- Keeps the two side plates of a breaker's spring mechanism apart, low at their front edges. Gears and shafts run in bearings between these plates.
- Plates: 6 mm steel, inner faces 100 mm apart and parallel. Each has a countersunk 6.6 mm hole on the bar's axis, for an M6 screw 16 mm long.
- Place: the axis lies 11 mm behind the plates' front edges, and nothing may stand out past these.
- Neighbour: a pinion shaft with bushes 26 mm across, 21 mm further back and 26 mm higher.
- Fitting: it goes in late, from the front, after two large springs have been passed through the same gap, and comes out again for service.
- Indoors, -15 to +40 °C.
- One for each breaker, 1,200 a year.

What counts here is one length and two square ends. Square S235 bar comes to size, so only its ends are machined: it is sawn 1 mm over, milled square at both ends to 100 mm (+0/-0.1, plating included), drilled and tapped in a jig, and zinc-plated. Sawing alone can leave a few tenths of a millimetre, too much for a bar that must slip in between standing plates and keep them parallel.

The section is 20 x 20 mm. Its front face then lies 1 mm behind the plates' edges, and its upper rear corner clears the pinion's bushes by about 6 mm. Each end gives the plate a flat seat wider than the screw's 13.4 mm head, so tightening draws the plate square against the bar and doesn't dish it.

One M6 thread in each end is enough to hold it, and lets the bar be slipped in between the standing plates once the springs are through. The screws reach 16 - 6 = 10 mm in; the threads are 12 mm deep, so a screw clamps before it bottoms. Both ends are alike, and the bar can't be fitted the wrong way round. But it can turn with the screws as they are tightened, and from 6° on an edge stands out past the plates (10 cos 6° + 10 sin 6° = 11 mm). So hold it with a 20 mm spanner, its front face parallel to the plates' edges, until both screws are tight.

The model, in FreeCAD:

```python
"""Front bar."""

import FreeCAD as App
import Part
from FreeCAD import Vector

BAY = 100
CROSS = 20
CROSS_THREAD_L = 12


def end_holes(thread, core, deep):
    """A tapped hole in each end of what spans the bay."""
    holes = []
    for start, direction in ((Vector(0, 0, 0), Vector(0, 0, 1)), (Vector(0, 0, BAY), Vector(0, 0, -1))):
        holes.append(Part.makeCylinder(thread / 2, deep, start, direction))
        holes.append(Part.makeCylinder(core / 2, deep + 3, start, direction))
    return holes


bar = Part.makeBox(CROSS, CROSS, BAY, Vector(-CROSS / 2, -CROSS / 2, 0))
for hole in end_holes(6, 5, CROSS_THREAD_L):
    bar = bar.cut(hole)

result = bar.removeSplitter()
Part.show(result)
```
